A walking toy's rollers may turn forward only. Each axle carries a ratchet wheel 4 mm wide with 12 teeth, 3 mm root radius and 4.1 mm tip radius; one side of each tooth is radial. Design what blocks it.

- Fixing point: a flat seat 14 mm behind the axle and 3.25 mm above its centre, with a pilot hole for a 2.2 mm screw. The seat ends 2.2 mm ahead of the screw and has side walls 4.8 mm apart.
- Forward rolling must cost almost no force and go on for the life of the toy.
- Backward, it holds about 13 N when one axle takes the whole push.
- Greased, indoor use; damp hands and floors.
- Yearly need: 400,000.

A pivoting catch would need a pin and a spring for each axle. A flat spring does both jobs, so the pawl is a strip of 301 stainless, pierced and blanked in one stroke, with no bends.

It is 0.15 mm thick, 4.6 mm wide and 17 mm long. The tip stops 0.15 mm short of the axle's centre line, in front of the radial tooth face. A passing tooth lifts it 4.1 − 3.25 = 0.85 mm. Over the free 11.65 mm that gives 3 × 190,000 × 0.15 × 0.85/(2 × 11.65²) = 270 MPa, which hard 301 bears for a long life, and a force of only 0.4 N.

Backward, the strip is loaded end on. Clamped at the screw, it buckles at about 37 N, against 13 N, as long as friction on the tooth holds its tip. A tip that slips would give way at about 4.5 N, so the hold has to be tested. The seat's side walls keep it straight, so a single 2.4 mm hole is enough. The corners are rounded to 0.3 mm.

The part in FreeCAD (millimetres):

```python
"""Pawl."""

import FreeCAD as App
import Part
from FreeCAD import Vector

SMALL_CLEAR_D = 2.4
PAWL = (4.6, 17, 0.15)
PAWL_REACH = 14


def pawl_outline():
    """The screw is the origin; the tip points to -y."""
    w, length = PAWL[0] / 2, PAWL[1]
    return [(-w, 0.15 - PAWL_REACH), (w, 0.15 - PAWL_REACH), (w, length - PAWL_REACH), (-w, length - PAWL_REACH)]


points = [Vector(x, y, 0) for x, y in pawl_outline()]
flat = Part.Face(Part.makePolygon(points + points[:1]))
pawl = flat.extrude(Vector(0, 0, PAWL[2]))
corners = [e for e in pawl.Edges if abs(e.CenterOfMass.z - PAWL[2] / 2) < 0.01]
pawl = pawl.makeFillet(0.3, corners)
pawl = pawl.cut(Part.makeCylinder(SMALL_CLEAR_D / 2, PAWL[2] + 2, Vector(0, 0, -1)))

result = pawl
Part.show(result)
```
